Three places in a small servo need a hard-wearing seat for the end of a fixed gear pin, 60,000 pieces a year in all. The housings are moulded in glass-filled nylon, and the pin alone would dig into them.

Take z 0 at the face that meets the turning gear, with z running into the housing. The moulded hole is 3.6 mm in diameter, held within 0.035 mm each way. It begins at z 0.3 in one housing and z 0.2 in the other, and its floor is at z 1.8 in both. A lead-in widens the first 0.15 mm of the one and the first 0.3 mm of the other. The pin is hardened steel, 1.98 mm, and enters from the gear's side. It doesn't turn, must have no play, and is pushed in by hand tools at assembly. The worst sideways load is 190 N at stall. The gear's end rubs lightly on z 0, in grease.

The job is to spread 190 N over more nylon. Between the deeper lead-in and the bush's end chamfer, 1.2 mm of the hole bears. On that length the bare pin would press with 190 / (1.98 x 1.2) = 80 MPa; a 3.6 mm seat brings that down to 44 MPa.

Brass C360 turns quickly from bar, which matters at 60,000 a year, and it runs well against the gear's end. The bush is a plain ring, 1.8 mm long, so it rests on the hole's floor and stands just proud of the nylon. The gear then rubs on brass only.

The outside is 3.64 mm, 0.04 tight in the nominal hole, and knurled so that it still grips in a hole at its upper limit. It is knurled while the bar is solid, then drilled and reamed, so the knurling can't close the bore. That bore is 1.98 mm, a push fit for the pin. A 0.15 mm chamfer at z 0 guides the pin in, and 0.1 mm chamfers outside start the bush in its hole.

The model, in build123d:

```python
"""Pin bush. Its outside is knurled to grip the nylon; the knurl isn't drawn"""

from build123d import *

PRESS = 0.02  # a side, of the bush in its hole
PIN_BORE = 2
PIN_D = PIN_BORE - 0.02  # the gears run on it; it is a push fit in the bushes
BUSH_SEAT, BUSH_L = 3.6, 1.8
SMALL_LEAD_IN = 0.15
ON_BASE = (Align.CENTER, Align.CENTER, Align.MIN)


def half_section(points):
    """A turned piece's half section, (radius, z), to revolve about Z."""
    with BuildSketch(Plane.XZ, mode=Mode.PRIVATE) as section:
        with BuildLine():
            Polyline(*points, close=True)
        make_face()
    return section.sketch


def lead_in(bore, z, way):
    """The cone that chamfers a bore's mouth at z; the bore runs that way from it."""
    return half_section([(0, z), (bore / 2 + SMALL_LEAD_IN, z), (bore / 2, z + way * SMALL_LEAD_IN), (0, z + way * SMALL_LEAD_IN)])


BUSH_D = BUSH_SEAT + 2 * PRESS

with BuildPart() as bush:
    Cylinder(BUSH_D / 2, BUSH_L, align=ON_BASE)
    chamfer(bush.edges().filter_by(GeomType.CIRCLE), 0.1)
    Hole(PIN_D / 2)
    revolve(lead_in(PIN_D, 0, 1), Axis.Z, mode=Mode.SUBTRACT)

result = bush.part
```
